Electricians open this cover to change fuses in an overhead busway switch unit, and its handle is mounted on it. Datum: centre of the outer face, x lengthwise.

- It shuts on a box rim 284 x 234 outside.
- Two hinges at y ±65, with their pins at x -145, have leaves 1.2 thick, lying between the box end at x -142 and the cover.
- A 2 mm hook stands through it at x 136.4, from y -0.5 to 12.7. Its barb reaches y 16, and it moves 6 towards -y to release.
- The handle's hub, 24.6 in diameter with a 32 flange beneath, turns at (40, 64).
- With the handle off, at -32 degrees, a 1.5 mm padlock nose dips in 18.5 to the side of that axis. Along the handle it sweeps from -5.6 to 6.3, and must stop at -5.6.
- The on/off legend lies beneath, x 19.5 to 60.5, y -48.5 to -12.

The hub may be pulled outwards with 350 N. Earthed; indoors, IP20; 3,000 a year, without large press tools.

Folded from 1.5 mm DC01 sheet, the cover is a shallow tray, 290 x 240 mm with lips 14 mm deep. The lips stiffen it and overlap the box. They stand 1.5 mm off the rim all round, just enough for the 1.2 mm hinge leaves at one end. The long lips run on across the corners, which are not welded: a 1.5 mm slit stays beside each end of the short lips, and a 3 mm square notch above it at the bends. Both lie outside the box rim.

The hook's slot is 5 x 24 mm and ends at y 13, so the barb lies 3 mm over its edge and clears it by 3 mm when pushed back. The hub turns in a 25 mm hole, and its flange cannot pull through. The padlock slot is 12.6 x 4.6 mm, turned to the handle's off angle, and its end stops the nose. A 38 x 26 mm window shows only the legend.

Of a 350 N pull on the hub, the hook takes 350 x 185 / 281 = 230 N and the hinges the rest. How far the sheet dishes round the hub is to be tested.

Powder coat covers it, except where the earth connections need bare steel.

CAD program (FreeCAD, mm):

```python
"""Cover."""

import FreeCAD as App
import Part
from FreeCAD import Vector

SKIN, PLATE = 1.5, 2  # enclosure sheet; mechanism sheet
BOX_L = 280
COVER_L = 290
COVER_W = 240
LIP = 14
WINDOW_AT, WINDOW = (40, -34), (38, 26)
PIVOT = (40, 64)
OFF_ANGLE = -32
HANDLE_W = 34
LOCK_AT = (-14, 11)
LOCK_Y = -HANDLE_W / 2 - SKIN
HUB_BORE = 25
LATCH_SLOT = (-11, 13)
LATCH_LAYER = 2.6


def block(run, span, top, r):
    """Block along x from the lip's edge up to top, its two top edges along x rounded."""
    box = Part.makeBox(run, span, LIP + top, Vector(-run / 2, -span / 2, -LIP))
    edges = [e for e in box.Edges
             if abs(e.CenterOfMass.z - top) < 1e-4 and abs(e.CenterOfMass.x) < 1e-4]
    return box.makeFillet(r, edges)


def bent(run, span):
    """Sheet along x with both sides bent down; the inner radius is the sheet's thickness."""
    return block(run, span, 0, 2 * SKIN).cut(block(run, span - 2 * SKIN, -SKIN, SKIN))


flat_l, flat_w = COVER_L - 4 * SKIN, COVER_W - 4 * SKIN
sides = bent(flat_l, COVER_W)
ends = bent(flat_w, COVER_L).rotated(Vector(0, 0, 0), Vector(0, 0, 1), 90)

lips = []  # run on across the corners, but for a slit one sheet wide
for y in (-COVER_W / 2, COVER_W / 2 - SKIN):
    lip = Part.makeBox(COVER_L - 1, SKIN, LIP - 3 * SKIN, Vector(-(COVER_L - 1) / 2, y, -LIP))
    corners = [e for e in lip.Edges
               if abs(e.CenterOfMass.z + LIP) < 1e-4 and abs(e.CenterOfMass.x) > 1]
    lips.append(lip.makeFillet(2, corners))

cover = sides.multiFuse([ends] + lips).removeSplitter()

window = Part.makeBox(WINDOW[0], WINDOW[1], SKIN,
                      Vector(WINDOW_AT[0] - WINDOW[0] / 2, WINDOW_AT[1] - WINDOW[1] / 2, -SKIN))
window = window.makeFillet(1, [e for e in window.Edges if abs(e.CenterOfMass.z + SKIN / 2) < 1e-4])

latch = Part.makeBox(5, LATCH_SLOT[1] - LATCH_SLOT[0], SKIN,
                     Vector(BOX_L / 2 - LATCH_LAYER - PLATE / 2 - 2.5, LATCH_SLOT[0], -SKIN))

hub = Part.makeCylinder(HUB_BORE / 2, SKIN, Vector(PIVOT[0], PIVOT[1], -SKIN))

pivot = App.Placement(Vector(PIVOT[0], PIVOT[1], 0), App.Rotation(Vector(0, 0, 1), OFF_ANGLE))
lock = Part.makeBox(12.6, 4.6, SKIN, Vector(LOCK_AT[0] + 8.4, LOCK_Y - 4.6 / 2, -SKIN))
lock = lock.transformed(pivot.toMatrix())

result = cover.cut([window, latch, hub, lock]).removeSplitter()
Part.show(result)
```
